An energy chain feeds cables and hoses to a saw's carriage. Its moving end needs something to sit on, and that's your part: 60 a year, indoors but splashed.

Measure x along the saw from the carriage's middle and y rearward from the beam's middle. The chain's end bracket lies flat on your part from x 90 to 170, centred on y 610 and 143 wide. Two M6 screws come down at x 132, y 565 and 655. From there the chain runs level toward -x, its near side at y 539.5, and bends down past x -385, so nothing may stand beneath or in that lane.

The only support is the top edge of an upright 10 mm steel plate, from x -385 to -375, which ends at y 534.5. Its height will be cut to suit you. Chain and contents hang with up to 200 N.

The support is half a metre from the load and the straight line between them is taken by the chain, so the arm has to run beside it and turn in under the bracket. That makes a flat L, plasma-cut from 15 mm S235, tapped, welded to the upright plate and painted with it.

The long leg is 40 wide, from y 494.5 to 534.5, which keeps 5 clear of the chain. It starts at x -395, so 10 mm stands out past the upright plate as a ledge for a weld. The pad is 80 long and reaches y 680.5.

From the plate to the screws is 507. 200 N bends the leg with 101 N m; over 40 x 15 mm that is 68 MPa, and the pad dips about 4 mm, which a chain doesn't mind.

Fifteen millimetres also gives the M6 screws thread without nuts. The corners are rounded 5.

CAD program (build123d, mm):

```python
"""Chain arm."""

from functools import reduce
from itertools import product as combinations
from operator import mul
from build123d import *

def pair(v):
    return [-v, v]


def spots(x=0, y=0, z=0):
    """A place for each combination of the coordinates; each is a number or a list."""
    return [Pos(*p) for p in combinations(*(v if isinstance(v, list) else [v] for v in (x, y, z)))]


HANGING = (Align.CENTER, Align.CENTER, Align.MAX)
CHAIN_W = 141
CHAIN_END_L = 80
CHAIN_SCREWS = spots(42, pair(45))
HORN_T = 10
CHAIN_ARM_W = 40
CHAIN_ARM_T = 15
X_CHAIN_Y = 610
X_CHAIN_X = 90
CARRIAGE_L = 750


def places(*levels):
    """Every chain of one place from each level; a level is a place or a list of places."""
    return [reduce(mul, chain, Location()) for chain in combinations(*(v if isinstance(v, list) else [v] for v in levels))]


def holes(d, depth, *levels):
    """Holes that run from each place along its -z."""
    with Locations(*places(*levels)):
        Cylinder(d / 2, depth, align=HANGING, mode=Mode.SUBTRACT)


def outline(points, radii=None):
    """A closed outline; radii rounds the corners that it names by number."""
    with BuildSketch() as sketch:
        area = sum(a[0] * b[1] - a[1] * b[0] for a, b in zip(points, [*points[1:], points[0]]))
        Polygon(*(points if area > 0 else points[::-1]), align=None)
        for corner, radius in (radii or {}).items():
            fillet(sketch.vertices().sort_by_distance((*points[corner], 0))[0], radius)
    return sketch.sketch


def plate(sketch, t, *drilled):
    """A flat piece on z = 0; each set of through holes is a diameter and its places."""
    with BuildPart() as piece:
        extrude(sketch, t)
        for d, *levels in drilled:
            holes(d, t, Pos(0, 0, t), *levels)
    return piece.part


CHAIN_ARM_Y = X_CHAIN_Y - CHAIN_W / 2 - 5

root, tip, near, far = -CARRIAGE_L / 2 - 2 * HORN_T, X_CHAIN_X + CHAIN_END_L, CHAIN_ARM_Y - CHAIN_ARM_W, X_CHAIN_Y + CHAIN_W / 2
points = [(root, near), (tip, near), (tip, far), (X_CHAIN_X, far), (X_CHAIN_X, CHAIN_ARM_Y), (root, CHAIN_ARM_Y)]

result = plate(outline(points, dict.fromkeys(range(6), 5)), CHAIN_ARM_T, (6, Pos(X_CHAIN_X, X_CHAIN_Y), CHAIN_SCREWS))
```
